Behind the top edge of a locker's door opening something must stop the door, give its two latches a hold and anchor two 6 mm cords that carry the open door. The front frame is 2 mm sheet, 1,446 mm wide and 480 mm high, and its opening ends 450 mm above its bottom edge; the closed door, flush with the frame, reaches 447 mm, the latch tongues turn 28 mm behind the frame's outside face and reach up to 463 mm, and the locker's side walls stand at least 1,443 mm apart inside. The cords hang 660 mm to each side of the middle, end in 12 mm knots under a roof at 478 mm, and pull with 500 N each when someone leans on the door; 720 are needed a year.

One length of square tube does all three jobs. I choose 25 x 25 x 2 mm in mild steel S235, welded to the back of the frame and centred on the opening's top edge.

- The lower half shows below the frame, so the door's top edge laps it by 9.5 mm. The lowest 4 mm of that is the tube's rounded corner, so the door closes against 5.5 mm of flat.
- With the 2 mm sheet, the 25 mm depth puts the tube's back at 27 mm. The latch tongues pass behind it with 1 mm of play.
- A 7 mm hole runs down through both walls at each cord. The knot sits on top of the tube, where 15 mm is free under the roof.

The tube is 1,426 mm long, which leaves at least 8 mm at each end, so it drops in between the walls without fitting. It is sawn and drilled, and painted with the locker. Before painting, the edge where each hole leaves the tube's underside is rounded to a radius of 1 mm. The cords of the open door bend over these two edges on their way out, and sharp ones would chafe through the cords that carry the door.

The part in CadQuery (millimetres):

```python
"""Catch bar, about its own middle, which lies 450 mm above the frame's bottom edge and 14.5 mm behind its outside face; z is up."""

import cadquery as cq

SIDES = (-1, 1)  # left, right
LOCKER_L = 1446
CATCH_BAR = (25, 25, 2)
STAY_X = 660
STAY_D = 6
STAY_EDGE = 1  # radius of the edges over which the cords of the open door bend

start = 10 - LOCKER_L / 2
end = LOCKER_L / 2 - 10
width, height, wall = CATCH_BAR
radius = 2 * wall

bore = (
    cq.Workplane("XY")
    .box(end - start, width - 2 * wall, height - 2 * wall)
    .edges("|X")
    .fillet(radius - wall)
)

result = (
    cq.Workplane("XY")
    .box(end - start, width, height)
    .edges("|X")
    .fillet(radius)
    .cut(bore)
    .faces(">Z")
    .workplane(origin=(0, 0, 0))
    .pushPoints([(s * STAY_X, 0) for s in SIDES])
    .hole(STAY_D + 1)
    .faces("<Z")
    .edges("%CIRCLE")
    .fillet(STAY_EDGE)
)
```
